- Two of these rails run from front to rear under the roof of an equipment rack, and carry the roof plate with a microwave head on it.
- Each fits between two 45 x 45 slotted posts whose faces are 810 mm apart. Slots are 8 mm wide through a 4 mm lip and 20 mm wide behind it, and the posts have key holes in line with the rail's axis.
- Datum: the front end. The 8 mm roof plate lies flat on top, held by M6 slot nuts at 155 and 775 mm.
- Under one of the two rails stands a 45 x 45 upright at 472.5 mm, with an M8 thread in its top end.
- Side panels hang on slot blocks along the underside.
- Load: 20.5 kg head and 16 kg of plates, 36.5 x 9.81 = 358 N. Assume all of it at the middle of one rail.
- 24 a year, indoors.

Nuts are needed along the top and blocks along the underside, so slotted 45 x 45 profile in 6063-T6 suits. It is sawn to 810 mm.

Each end is tapped M8, 25 mm deep, in the profile's own core bore. A button-head screw in each end slides into the post's slot and is tightened through the post, so the rail needs no bracket.

The upright is bolted from above. Its 9 mm hole goes right through at 472.5 mm, and the upper slot's lips are opened to 14 mm. The 13 mm screw head then drops to the slot's floor, 14 mm down, and the roof plate lies flat over it. Only one rail has the upright, but both are drilled, so that there is one part to make and stock.

The bending moment is 358 × 0.81 / 4 = 72 N m. With about 14 cm⁴ left at the bolt hole, that is 12 MPa.

CAD program (CadQuery, mm):

```python
"""Roof rail. z runs from its front end to the rear, and y points up."""

import cadquery as cq

CLEAR = {3: 3.4, 4: 4.5, 5: 5.5, 6: 6.6, 8: 9}
DEPTH = 900
CELL, LIP, SLOT, SLOT_DEPTH, SLOT_FLOOR = 45, 4, 8.2, 14, 13.2
HALF = CELL / 2
SIDE_MULLION_Y = 517.5
CROSS = DEPTH - 2 * CELL

# The section of the slotted profile
side = [(HALF, SLOT / 2), (HALF - LIP, SLOT / 2), (HALF - LIP, 10), (14, 10), (HALF - SLOT_DEPTH, SLOT_FLOOR / 2)]
slot = cq.Workplane("XY").polyline(side + [(x, -y) for x, y in reversed(side)]).close().extrude(CROSS)

piece = (
    cq.Workplane("XY")
    .box(CELL, CELL, CROSS, centered=(True, True, False))
    .edges("|Z")
    .fillet(3)
    .rarray(33, 33, 2, 2)
    .rect(8, 8)
    .pushPoints([(0, 0)])
    .circle(3.4)
    .cutBlind(CROSS)
)
for angle in (0, 90, 180, 270):
    piece = piece.cut(slot.rotate((0, 0, 0), (0, 0, 1), angle))

# Tapped core at both ends
piece = piece.pushPoints([(0, 0)]).circle(8 / 2).cutBlind(25)
piece = piece.copyWorkplane(cq.Workplane("XY", origin=(0, 0, CROSS))).circle(8 / 2).cutBlind(-25)

# Bolt down into the upright, whose place is counted from the front of the posts; its head lies in the upper slot
result = (
    piece.copyWorkplane(cq.Workplane("ZX", origin=(0, HALF, SIDE_MULLION_Y - CELL)))
    .pushPoints([(0, 0)])
    .cboreHole(CLEAR[8], 14, 2 * LIP)
)
```
